The stage of a hardness tester is raised by turning a nut on an upright screw. Four spokes on the nut are its handles.

- Nut: 72 mm across. Each spoke's seat is a radial hole 8 mm wide, from the rim in to 31 mm from the screw's axis. An M6 thread, 8.5 mm deep, goes on from there.
- Lifting takes 330 N mm, which one finger should manage with 5 N.
- At the end of the travel a hand may push on with 56 N, level and square to the spoke.
- Behind the nut the frame curves up. At 4 mm below the spokes' axis it is 93 mm from the screw's axis, and the spokes have to pass it all the way round.
- Bare hands touch the spokes many times a day, sometimes with etchant or oil on them.
- 1,600 a year.

One finger's 5 N needs an arm of at least 330/5 = 66 mm. The spoke ends 77 mm from the axis, where 4.3 N are enough, and passes the curved frame with 10 mm to spare.

Its shank is 8 mm thick and 46 long, and the first 5 mm sit in the nut's seat. A hand's 56 N therefore bends it at the nut's rim, 41 mm from its end: 56 x 41/(π x 8³/32) = 46 MPa. Without the seat, the thread's 4.6 mm relief would take the bending, at 56 x 46/(π x 4.6³/32) = 270 MPa, more than annealed 304's yield of about 210. The M6 stem, 7.5 mm long, only has to hold the shoulder down.

Stainless steel needs no coating that hands could wear off. The shank keeps the drawn bar's size, so only the ends are turned: the outer one rounded to 1.2 mm for the fingers, then the thread. Tumbling takes off the burrs.

CAD program (FreeCAD, mm):

```python
"""Spoke. Its shank sits in a reamed seat of the nut, which keeps the bending off its thread.
z = 0 on its shoulder, 31 mm from the elevating screw's axis; z runs outward."""

import math
import FreeCAD as App
import Part
from FreeCAD import Vector

SPOKE_D = 8
SPOKE_REACH = 77
SPOKE_SEAT = 31
SPOKE_STEM = 7.5


def turned(profile):
    """A profile of (r, z) corners, revolved about z."""
    points = [Vector(u, 0, v) for u, v in profile]
    face = Part.Face(Part.makePolygon(points + points[:1]))
    return face.revolve(Vector(0, 0, 0), Vector(0, 0, 1), 360)


def relief(pitch):
    """The width of the groove that ends a thread."""
    return max(1.6 * pitch, 1.2)


def threaded(d, pitch, shoulder, end):
    """The (r, z) corners of a thread, from its relief at a shoulder to its chamfered end."""
    way, root = math.copysign(1, end - shoulder), d / 2 - 0.7 * pitch
    start = shoulder + way * relief(pitch)
    return [(root, shoulder), (root, start), (d / 2, start), (d / 2, end - 0.7 * way * pitch), (root, end)]


length, r = SPOKE_REACH - SPOKE_SEAT, SPOKE_D / 2
spoke = turned([(0, length), (r, length), (r, 0.6), (r - 0.6, 0), *threaded(6, 1, 0, -SPOKE_STEM), (0, -SPOKE_STEM)])
rim = [e for e in spoke.Edges if isinstance(e.Curve, Part.Circle) and abs(e.CenterOfMass.z - length) < 0.01]

result = spoke.makeFillet(1.2, rim)
Part.show(result)
```
